A frameless glass door in a display cabinet turns on a fitting at its lower corner, which must grip undrilled glass. Measure from the pivot axis and the top of the bush flange it turns on.

- The door is 4 mm thick. Its lower edge lies 4 mm up, its rear edge 4.5 mm behind the axis, and its mid-plane 0.7 mm outside the axis.
- The bush has a 6 mm bore, 5 mm deep, with a 0.4 mm chamfer at its mouth and free space below.
- A rubber liner, 40 mm long and 1 mm thick under and behind the glass, makes it 5.8 mm thick, or 5.6 mm when clamped.
- A steel plate 40 × 11 × 1 mm lies on the inner side, pushed by two M3×6 cone-point screws 23 mm apart and 5 mm above the glass edge.
- The post's face is 10.5 mm behind the axis. On it a screw head, 11.8 mm wide and 3.1 mm high, sits 10 mm up and 6.3 mm inside the axis. The door must open 90°.
- The load is 17 N down, and 3 N pushing the glass toward the post.
- It is visible and wiped daily. 10,000 a year.

Channel and pivot are one zinc die-casting, chrome plated, so no joint lies between clamp and pin.

The channel is 19 mm high with 3 mm legs and a 7 mm slot, which takes liner, glass and plate with 0.2 mm to spare before clamping. The inner leg is tapped for the two M3 screws; 3 mm gives six turns of thread. It leans outward by 1.2°, so the core draws out.

Behind the pin the slot is closed by a 1.5 mm heel. The door's weight pushes the glass foot against it, so the heel sets the door's position and friction need not. The shoe ends about 7 mm behind the axis, just short of the screw head. Its corners there are rounded by 5 mm; left square, the outer one would strike that head as the door opens.

The pin is 5.8 mm thick at the root for the 6 mm bore, tapered for draft, and 8 mm long, so it reaches right through the bush.

The part in FreeCAD (millimetres):

```python
"""Lower hinge shoe. Lower (end -1) or upper (end 1) hinge shoe, with its pivot pin cast on. Its closed heel places the door.

z = 0 is the top of the bush flange, and +y points into the cabinet. x = 0 lies midway between the clamp screws;
the lower shoe's pivot axis is at x = -16.
"""

from math import radians, sqrt, tan
import FreeCAD as App
import Part
from FreeCAD import Vector

EDGE_R = 0.4
DRAFT = 0.6
BAR = 30
CLAMP_M = 3
CHANNEL_W, JAW, JAW_R = 13, 3, 0.6
LEAN = tan(radians(2 * DRAFT))  # the inner legs lean outward for draft
SHOE_L = 40
SHOE_H = 19
HEEL_L, HEEL_WALL, HEEL_R = 3, 1.5, 5  # closes a shoe behind its pin
CLAMP_AT, CLAMP_PITCH = 9, 23
PIN_AT, PIN_D, PIN_L = 16, 5.8, 8
HEEL_AT = SHOE_L / 2 + HEEL_L - HEEL_WALL  # from a shoe's middle to the end of its slot


def prism(points, direction):
    """Solid swept from a closed polygon."""
    return Part.Face(Part.makePolygon(points + points[:1])).extrude(direction)


def channel_room(inner_leg, heel):
    """What the core takes out of a channel: the slot for the door, and the room over the inner leg."""
    y = CHANNEL_W / 2 - JAW
    section = [
        (-y, JAW),
        (y + LEAN * JAW, JAW),
        (y + LEAN * inner_leg, inner_leg),
        (BAR, inner_leg),
        (BAR, 2 * BAR),
        (-y, 2 * BAR),
    ]
    room = prism([Vector(-SHOE_L, py, pz) for py, pz in section], Vector(2 * SHOE_L, 0, 0))
    room = room.makeFillet(JAW_R, [e for e in room.Edges if e.BoundBox.XLength > SHOE_L])

    def end_x(z):
        return heel * (HEEL_AT + LEAN / 2 * (z - JAW))

    kept = prism(
        [
            Vector(end_x(0), -2 * BAR, 0),
            Vector(end_x(3 * BAR), -2 * BAR, 3 * BAR),
            Vector(-heel * 2 * SHOE_L, -2 * BAR, 3 * BAR),
            Vector(-heel * 2 * SHOE_L, -2 * BAR, 0),
        ],
        Vector(0, 4 * BAR, 0),
    )
    room = room.common(kept)
    end_face = max(room.Faces, key=lambda f: heel * f.CenterOfMass.x)
    return room.makeFillet(EDGE_R, end_face.Edges)


def channel(length, outer_leg, inner_leg, drilled, heel):
    """Cast U that straddles the door: its back lies on z = 0, its inner leg (+y) is tapped for two clamp screws."""

    def plan(z):
        width = CHANNEL_W + LEAN * z
        x_open = heel * (HEEL_L - length - LEAN * z) / 2
        x_heel = heel * (HEEL_L + length + LEAN * z) / 2
        x_arc = x_heel - heel * HEEL_R
        y0 = -CHANNEL_W / 2
        y1 = y0 + width
        inset = HEEL_R * (1 - 1 / sqrt(2))  # from a corner to the middle of its arc
        a = Vector(x_open, y0, z)
        b = Vector(x_arc, y0, z)
        c = Vector(x_heel, y0 + HEEL_R, z)
        d = Vector(x_heel, y1 - HEEL_R, z)
        e = Vector(x_arc, y1, z)
        f = Vector(x_open, y1, z)
        return Part.Wire([
            Part.LineSegment(a, b).toShape(),
            Part.Arc(b, Vector(x_heel - heel * inset, y0 + inset, z), c).toShape(),
            Part.LineSegment(c, d).toShape(),
            Part.Arc(d, Vector(x_heel - heel * inset, y1 - inset, z), e).toShape(),
            Part.LineSegment(e, f).toShape(),
            Part.LineSegment(f, a).toShape(),
        ])

    cast = Part.makeLoft([plan(0), plan(outer_leg)], True)
    cast = cast.makeFillet(JAW_R, [e for e in cast.Edges if heel * e.CenterOfMass.x < PIN_AT])
    cast = cast.cut(channel_room(inner_leg, heel))
    if drilled:
        for x in (-CLAMP_PITCH / 2, CLAMP_PITCH / 2):
            screw = Part.makeCylinder(CLAMP_M / 2, CHANNEL_W, Vector(x, 0, CLAMP_AT), Vector(0, 1, 0))
            cast = cast.cut(screw)
    return cast


end = -1
drilled = True

body = channel(SHOE_L + HEEL_L, SHOE_H, SHOE_H, drilled, end)
pin = Part.makeCone(PIN_D / 2 - LEAN * PIN_L, PIN_D / 2, PIN_L, Vector(end * PIN_AT, 0, -PIN_L))
shoe = body.fuse(pin).removeSplitter()

# root and tip of the pin
pin_edges = []
for edge in shoe.Edges:
    centre = edge.CenterOfMass
    if abs(centre.x - end * PIN_AT) < 1 and abs(centre.y) < 1 and centre.z < 1:
        pin_edges.append(edge)
shoe = shoe.makeFillet(EDGE_R, pin_edges)

result = shoe
Part.show(result)
```
